A mobile robot's front axle rocks ±3° on a lengthwise pin. We need the piece that holds this pin above the floor plate.

Take the datum on the floor's top, below the middle of the pin's span. The pin's axis is 23.8 mm up. The axle measures 50 mm over its bushes, and a 1 mm shim and 0.3 mm of play go in beside it. The pin's 7.96 mm shank enters from the front. At the rear it steps down to an M5 thread, and its shoulder and a nut clamp on your part. The floor has 4.5 mm holes at ±17 mm lengthwise and ±22 mm across, with M4 × 6 screws coming from below through its 2 mm sheet. The axle's flat underside is 6 mm above the floor when level.

The axle stands on its wheels and carries the floor through your part, so the pin pushes your part up with 82 N. The other loads are 59 N along or across the pin and 7.9 N·m about the vertical. Dry indoor use, 300 robots a year, one in each.

Both ends of the pin must stay in line, so one U-shaped piece holds them, laser-cut and folded from 3 mm S235. Two separate lugs would each need aligning on the floor.

The legs stand 50 + 1 + 0.3 = 51.3 mm apart inside. The front eye is 8 mm with a small lead-in chamfer. The rear eye is 5.1 mm, so the pin's shoulder seats against the leg. Both eyes are made in one jig after bending, because the bends would spoil their line.

The bracket is 56 mm wide to resist the twist: four M4 threads in the base, 27.8 mm from its centre, take 7,900 / (4 × 27.8) = 71 N each, plus 15 N from the push across. The floor hangs on the same screws, which adds a pull of 82 / 4 = 21 N each, little for an M4. The 59 N along the pin bends one leg with at most 59 × 23.8 / 84 = 17 MPa.

The 3 mm base leaves 3 mm below the axle, and 1.5 mm at its edge at full tilt. The screws' tips come closer: they stand 6 - 2 - 3 = 1 mm above the base, which leaves 2 mm when level and 0.7 mm at full tilt, so longer screws must not be used. The bracket is zinc plated.

CAD program (FreeCAD, mm):

```python
"""Pivot bracket. A U standing on z = 0. The pin's shank enters by the front eye, and its threaded end is anchored in the rear one."""

import FreeCAD as App
import Part
from FreeCAD import Vector

WHEEL_D = 101.6
AXLE_Z = WHEEL_D / 2
BOX_BOTTOM = 23
SHEET = 2
FLOOR_Z = BOX_BOTTOM + SHEET
FLOOR_TOP = FLOOR_Z + SHEET
CRADLE_W = 48
PIN_D = 8
BUSH_FLANGE = (15, 1)
END_PLAY = 0.3
SHIM_T = 1
BRACKET_X = CRADLE_W / 2 + BUSH_FLANGE[1] + (END_PLAY + SHIM_T) / 2
BRACKET_T, BRACKET_W, BRACKET_EYE, BRACKET_SCREWS, EYE_CHAMFER = 3, 56, 9, (34, 44), 0.4
ANCHOR_EYE = 5.1


def grid(size, at=(0, 0)):
    return [(at[0] + a * size[0] / 2, at[1] + b * size[1] / 2) for a in (1, -1) for b in (-1, 1)]


def rounded_block(half, bottom, top, radius):
    """Block across the bracket's width, with its two lower edges along y rounded."""
    block = Part.makeBox(2 * half, BRACKET_W, top - bottom, Vector(-half, -BRACKET_W / 2, bottom))
    edges = [
        e for e in block.Edges
        if abs(e.CenterOfMass.z - bottom) < 1e-6 and abs(abs(e.CenterOfMass.x) - half) < 1e-6
    ]
    return block.makeFillet(radius, edges)


pivot, half = AXLE_Z - FLOOR_TOP, BRACKET_X + BRACKET_T
top = pivot + BRACKET_EYE
bracket = rounded_block(half, 0, top, 2 * BRACKET_T).cut(rounded_block(BRACKET_X, BRACKET_T, top, BRACKET_T))
corners = [
    e for e in bracket.Edges
    if abs(e.CenterOfMass.z - top) < 1e-6 and abs(abs(e.CenterOfMass.y) - BRACKET_W / 2) < 1e-6
]
bracket = bracket.makeFillet(BRACKET_EYE, corners)

along_x = Vector(1, 0, 0)
front = Vector(-half, 0, pivot)
holes = [
    Part.makeCylinder(ANCHOR_EYE / 2, 2 * half, Vector(0, 0, pivot), along_x),
    Part.makeCylinder(PIN_D / 2, BRACKET_T, front, along_x),
    Part.makeCone(PIN_D / 2 + EYE_CHAMFER, PIN_D / 2, EYE_CHAMFER, front, along_x),
]
for x, y in grid(BRACKET_SCREWS):
    holes.append(Part.makeCylinder(2, BRACKET_T, Vector(x, y, 0)))  # M4
for hole in holes:
    bracket = bracket.cut(hole)

result = bracket.removeSplitter()
Part.show(result)
```
